In a rover's wheel hub, this fixed part closes the motor housing and holds the gearbox's three planet pins. Datum: the housing's open face, outward positive.

- Housing: bore 85.05 mm, outside 102 mm, six M4 threads on a 94 mm circle, the first at 30°.
- Rotor bearing: 32 mm outside, from 1 to 10 mm. It needs 0.2 mm of axial freedom outward; the 12 mm pinion passes through to the gears.
- Planet pins: 10.03 mm press seats, 10 mm long, at radius 26.4 mm and 0°, 120° and 240°. Their shoulders rest at 12 mm.
- Planets, and the ring gear round them, turn from 17 mm outward.
- Loads: 43 N m about the axis, and 850 N across it at 49 mm, through the pins.
- Grease, up to 70 °C. 40 a year.

The pinion must run central to the housing, so the pilot and the bearing seat are turned in one holding. The pilot is 85.02 mm across and 2 mm deep. The seat is 32.01 mm and reaches to 10.2 mm, which leaves the bearing its 0.2 mm of float before a lip with a 26 mm hole.

The flange is 102 mm across and 12 mm thick, so its outer face is where the pins' shoulders rest. The pin holes are reamed on the mill. They keep 5.4 mm of metal to the bearing seat, strong enough for a press fit in 6061. But each pin is 0.03 mm oversize and pushes the seat's wall in by about 0.009 mm (a ring of 10 by 20.8 mm under 96 MPa). The bearing has only 0.005 mm of slack a side, so it would jam and lose its float. The pins must therefore be pressed in first, and the pilot and the seat finish-turned to size after that, with the flange held by its rim.

Six M4 clearance holes take the screws. The torque puts 43/0.047/6 = 152 N on each, which clamping friction carries. The ring gear passes 5 mm above the face, so 4 mm cap heads clear it by 1 mm.

The model, in CadQuery:

```python
"""Planet carrier. z points outward from the pilot's inner end, which lies 2 mm inside the housing's open face."""

import math
import cadquery as cq

LEAD = 0.5  # lead-in chamfer on turned ends and bores
CLEAR = {3: 3.4, 4: 4.5, 5: 5.5, 6: 6.6, 8: 9}  # clearance holes, ISO 273
B6002 = (15, 32, 9)
SLIP = 0.01
PILOT_H = 2
BOLTS = 6
MODULE = 0.8
SUN_TEETH = 12
PLANET_TEETH = 54
PLANETS = 3
PLANET_R = MODULE * (SUN_TEETH + PLANET_TEETH) / 2
PIN_D = 10
HOUSING_D = 102
CARRIER_T, CARRIER_BOLT_R = 12, 47
ROTOR_FLOAT = 0.2
CARRIER_OUTSIDE = [(85.02, PILOT_H), (HOUSING_D, CARRIER_T)]
CARRIER_INSIDE = [(B6002[1] + SLIP, 12 + ROTOR_FLOAT), (26, 2 - ROTOR_FLOAT)]


def stepped(steps, outward):
    """Corners (r, z) along a list of (diameter, length), with a lead-in on every edge that stands out."""
    points, z = [], 0
    for k, (d, long) in enumerate(steps):
        for end, other, way in ((z, k - 1, 1), (z + long, k + 1, -1)):
            rise = outward * (d - steps[other][0]) / 2 if 0 <= other < len(steps) else math.inf
            lead = min(LEAD, 0.4 * rise) if rise > 0 else 0
            points += [(d / 2 - outward * lead, end), (d / 2, end + way * lead)][::way] if lead else [(d / 2, end)]
        z += long
    return points


carrier = (
    cq.Workplane("XZ")
    .polyline(stepped(CARRIER_OUTSIDE, 1) + stepped(CARRIER_INSIDE, -1)[::-1])
    .close()
    .revolve(360, (0, 0, 0), (0, 1, 0))
)
carrier = (
    carrier.faces(">Z")
    .workplane(origin=(0, 0, 0))
    .polarArray(PLANET_R, 0, 360, PLANETS)
    .hole(PIN_D)
)
carrier = (
    carrier.faces(">Z")
    .workplane(origin=(0, 0, 0))
    .polarArray(CARRIER_BOLT_R, 30, 360, BOLTS)
    .hole(CLEAR[4])
)

result = carrier
```
